- End of a robot's forearm; carries the wrist's bending drive and holds the hand from one side.
- Datum: wrist centre; x toward the tool, y along the bending axis.
- Forearm tube at x = −290: 150 mm spigot, 4 high; eight M8 screws in pairs, 86 mm out and ±13 mm beside the diagonals.
- Reducer: 16 mm flange seated at y = −80, 140 mm pilot, body toward −y, twelve M6 on 164 with heads 6 mm high.
- Motor: 80 mm square, 123 long, axis at x = −195, flange at y = −120, body toward +y. It slides 5 mm along x to tension a belt. Its plate takes four M5 on 103.
- A cover closes the belt side at y = −120.
- The hand, 92 mm in radius, turns between y = −57 and 80.
- Cables run from the tube to the belt side.
- Peak 700 N m about either axis; outdoors; 20 a year.

This shape is a hollow tube that turns into a one-sided fork, which suits a casting. Every gram here loads the whole arm, so it is A356 aluminium with walls of about 8 mm. At twenty a year it is sand-cast round two cores, then machined from three sides.

- The body fills the round joint at the tube, then falls away to one side. Its finished face at y = −80 leaves 23 mm to the hand, which the reducer's flange and screw heads fill to within 1 mm.
- The tube's spigot enters a 150.12 mm bore, 5 mm deep. A 700 N m twist asks 700 / 0.087 / 8 = 1.0 kN of friction from each M8 screw.
- The mouth of the motor's bay is milled to 88 × 84 mm: 5 mm of travel plus 1.5 mm at each end.
- The reducer's pilot bore is 140.12 mm.
- Ten M5 threads hold the cover.
- A 16 mm hole takes the cables through to the belt side.

The part in CadQuery (millimetres):

```python
"""Wrist body."""

import math
import cadquery as cq

WRIST_SEAM = 290
A5_FACE = 54
COVER_FACE = 120
A5_MOTOR_BACK, WRIST_RADII = 195, (90, 80)
WIDE_FIT = 0.12
LEAD_IN = 0.6
evenly = lambda count, first=0: tuple(first + 360 * k / count for k in range(count))
R5_PILOT, R5_BACK = 140, 26
R5_CASE_PCD, R5_CASE_COUNT, R5_CASE_M = 164, 12, 6
MOTOR_FRAME = 80
BELT_TRAVEL = 5
WRIST_ROWS = [(-WRIST_SEAM - 4, -99, 99, -98, 98, 2, 0), (-270, -104, 97, -97, 97, 2.1, 0), (-240, -113, 89, -93, 93, 2.6, 0), (-195, -115, 66, -87, 87, 3, 0), (-152, -115, 22, -80, 80, 3, 0),
              (-122, -115, -42, -76, 76, 3, 0), (-92, -115, -84, -74, 74, 3, 0)]
PITCH = {5: 0.8, 6: 1, 8: 1.25}
sin, cos, tan = (lambda a, f=f: f(math.radians(a)) for f in (math.sin, math.cos, math.tan))


def polar(r, angle):
    return r * cos(angle), r * sin(angle)


def circle(pcd, angles):
    return [polar(pcd / 2, a) for a in angles]


def drilled(part, plane, points, d, depth):
    return part.cut(cq.Workplane(plane).pushPoints(points).circle(d / 2).extrude(-depth))


def tapped(part, plane, points, m, depth):
    pitch = PITCH[m]
    part = drilled(part, plane, points, m, depth)
    return drilled(part, plane, points, round(m - pitch, 1), depth + 3 * pitch)


def section(x, y0, y1, z0, z1, n, mid, slope):
    """The outline across x: y0 to y1 wide at height mid, z0 to z1 high; n is 2 for an ellipse, 6 for nearly square. Both halves lean in by slope, the draft."""
    y, width, edges = (y0 + y1) / 2, (y1 - y0) / 2, []
    for high in (z1 - mid, z0 - mid):
        lean = min(slope * abs(high), 0.6 * width)
        turns = [k * math.pi / 200 for k in range(201)]
        rise = [abs(math.sin(t)) ** (2 / n) if 0 < k < 200 else 0 for k, t in enumerate(turns)]
        fine = [(y + (width - lean * r) * math.copysign(abs(math.cos(t)) ** (2 / n), math.cos(t)), mid + high * r) for t, r in zip(turns, rise)]
        run = [0]
        for a, b in zip(fine, fine[1:]):
            run.append(run[-1] + math.dist(a, b))
        points = [fine[0]]
        for k in range(1, 12):
            s = run[-1] * k / 12
            i = sum(r <= s for r in run) - 1
            points.append([u + (v - u) * (s - run[i]) / (run[i + 1] - run[i]) for u, v in zip(fine[i], fine[i + 1])])
        points.append(fine[-1])
        ways = [cq.Vector(0, -lean, way * high).normalized() * (run[-1] / 12) for way in (1, -1)]
        edges.append(cq.Edge.makeSpline([cq.Vector(x, *p) for p in points], tangents=ways, parameters=list(range(13)), scale=False))
    return cq.Wire.assembleEdges(edges)


def even(rows):
    """Rows at even steps, on curves that pass through the given ones and never overshoot them."""
    steps = [math.hypot(b[0] - a[0], max(abs(v - u) for u, v in zip(a[1:5], b[1:5]))) for a, b in zip(rows, rows[1:])]
    rates = [[(v - u) / h for u, v in zip(a, b)] for a, b, h in zip(rows, rows[1:], steps)]
    slopes = [rates[0], *([2 * p * q / (p + q) if p * q > 0 else 0 for p, q in zip(a, b)] for a, b in zip(rates, rates[1:])), rates[-1]]
    out, count = [], min(max(round(sum(steps) / 30), 12), 40)
    for i in range(count):
        s, k = i * sum(steps) / (count - 1), 0
        while k < len(steps) - 1 and s > steps[k]:
            s, k = s - steps[k], k + 1
        t, h = s / steps[k], steps[k]
        out.append([(1 + 2 * t) * (1 - t) ** 2 * a + t * (1 - t) ** 2 * h * p + t * t * (3 - 2 * t) * b + t * t * (t - 1) * h * q for a, b, p, q in zip(rows[k], rows[k + 1], slopes[k], slopes[k + 1])])
    return out


def body(rows, wall=0, draft=1.5):
    """A smooth solid along x through the rows; with a wall, the room inside it."""
    pairs = lambda rows: [(rows[max(k - 1, 0)], rows[min(k + 1, len(rows) - 1)]) for k in range(len(rows))]
    if wall:
        rows = [(r[0], *(r[i] + wall * math.hypot(1, (b[i] - a[i]) / (b[0] - a[0])) * (1 if i % 2 else -1) for i in range(1, 5)), *r[5:]) for r, (a, b) in zip(rows, pairs(rows))]
    rows = even(rows)
    steep = [min(math.hypot(1, max(abs(b[1] - a[1]), abs(b[2] - a[2])) / (b[0] - a[0])), 4) for a, b in pairs(rows)]
    return cq.Workplane(obj=cq.Solid.makeLoft([section(*r, tan(draft) * s) for r, s in zip(rows, steep)]))


FACING = 7  # the height that a facing cut clears
SEAM_PILOT = 150
SEAM_BOLTS = [(86 * cos(a) - s * 13 * sin(a), 86 * sin(a) + s * 13 * cos(a)) for a in evenly(4, 45) for s in (1, -1)]


def wrist_cover_holes():
    large, small = (r - 8.5 for r in WRIST_RADII)
    sides = [(-x, s * (large + (small - large) * x / A5_MOTOR_BACK)) for x in (40, 115) for s in (1, -1)]
    return circle(2 * large, (0, 60, -60)) + sides + [(x - A5_MOTOR_BACK, y) for x, y in circle(2 * small, (110, 180, 250))]


FORK_FACE = A5_FACE + R5_BACK
MOTOR_PLATE_BOLTS = circle(103, evenly(4))
WRIST_WAY = (-130, 36)

seam = cq.Plane((-WRIST_SEAM, 0, 0), (0, 0, 1), (-1, 0, 0))
side = cq.Plane((0, -COVER_FACE, 0), (1, 0, 0), (0, -1, 0))
motor = cq.Plane((-A5_MOTOR_BACK, -COVER_FACE, 0), (1, 0, 0), (0, -1, 0))
face = cq.Plane((0, -FORK_FACE, 0), (1, 0, 0), (0, 1, 0))


def wrist_skin():
    large, small = WRIST_RADII
    lean = (large - small) / A5_MOTOR_BACK
    rise = math.sqrt(1 - lean ** 2)
    fork = (
        cq.Workplane(side)
        .moveTo(-lean * large, rise * large)
        .threePointArc((large, 0), (-lean * large, -rise * large))
        .lineTo(-A5_MOTOR_BACK - lean * small, -rise * small)
        .threePointArc((-A5_MOTOR_BACK - small, 0), (-A5_MOTOR_BACK - lean * small, rise * small))
        .close()
        .extrude(-(COVER_FACE - FORK_FACE + 2))
    )
    above = (
        cq.Workplane("YZ")
        .polyline([(-FORK_FACE - 2.5, -100), (-FORK_FACE - 0.2, 0), (-FORK_FACE - 2.5, 100), (0, 100), (0, -100)])
        .close()
        .extrude(300, both=True)
    )  # draft
    boss = cq.Workplane(face).circle(large - 1).extrude(-5)
    return fork.cut(above).union(body(WRIST_ROWS)).union(boss)


def wrist_core():
    room = cq.Workplane("XY", origin=(26 - WRIST_SEAM, 16 - COVER_FACE, 0)).box(164, 304, 400, centered=(False, False, True))
    inner = cq.Workplane(motor).workplane(offset=-16)
    motor_room = inner.rect(88, 88).extrude(-(COVER_FACE - 18)).edges("|Y").fillet(12)
    belt_room = (
        inner.center(10, 0).rect(140, 96).extrude(-36)
        .edges("|Y and <X").fillet(8)
        .edges("|Y and >X").fillet(12)
    )
    return (
        body(WRIST_ROWS[:5], 8)
        .intersect(room)
        .union(motor_room)
        .union(belt_room)
        .union(cq.Workplane(seam).workplane(offset=-40).circle(66).extrude(50))
        .union(cq.Workplane(motor).workplane(offset=-20).circle(36).extrude(25))
    )


wrist = wrist_skin().cut(wrist_core())

# the seam to the forearm tube
wrist = wrist.cut(cq.Workplane(seam).circle(105).extrude(FACING))
r = (SEAM_PILOT + WIDE_FIT) / 2
wrist = wrist.cut(
    cq.Workplane("XY")
    .polyline([(5 - WRIST_SEAM, 0), (5 - WRIST_SEAM, r), (LEAD_IN - WRIST_SEAM, r), (-WRIST_SEAM, r + LEAD_IN), (-WRIST_SEAM, 0)])
    .close()
    .revolve(360, (0, 0), (1, 0))
)
wrist = tapped(wrist, seam, SEAM_BOLTS, 8, 19)

# the motor and the cover
wrist = wrist.cut(
    cq.Workplane(motor).rect(MOTOR_FRAME + 3 + BELT_TRAVEL, MOTOR_FRAME + 4).extrude(-17).edges("|Y").fillet(11)
)
wrist = tapped(wrist, motor, MOTOR_PLATE_BOLTS, 5, 11)
wrist = drilled(wrist, side, [WRIST_WAY], 16, 18)
wrist = tapped(wrist, side, wrist_cover_holes(), 5, 12)

# the reducer
r = (R5_PILOT + WIDE_FIT) / 2
wrist = wrist.cut(
    cq.Workplane("XY")
    .polyline([(0, -COVER_FACE - 1), (r, -COVER_FACE - 1), (r, -FORK_FACE - LEAD_IN), (r + LEAD_IN, -FORK_FACE), (0, -FORK_FACE)])
    .close()
    .revolve(360, (0, 0), (0, 1))
)
wrist = tapped(wrist, face, circle(R5_CASE_PCD, evenly(R5_CASE_COUNT, 180 / R5_CASE_COUNT)), R5_CASE_M, 16)

result = wrist
```
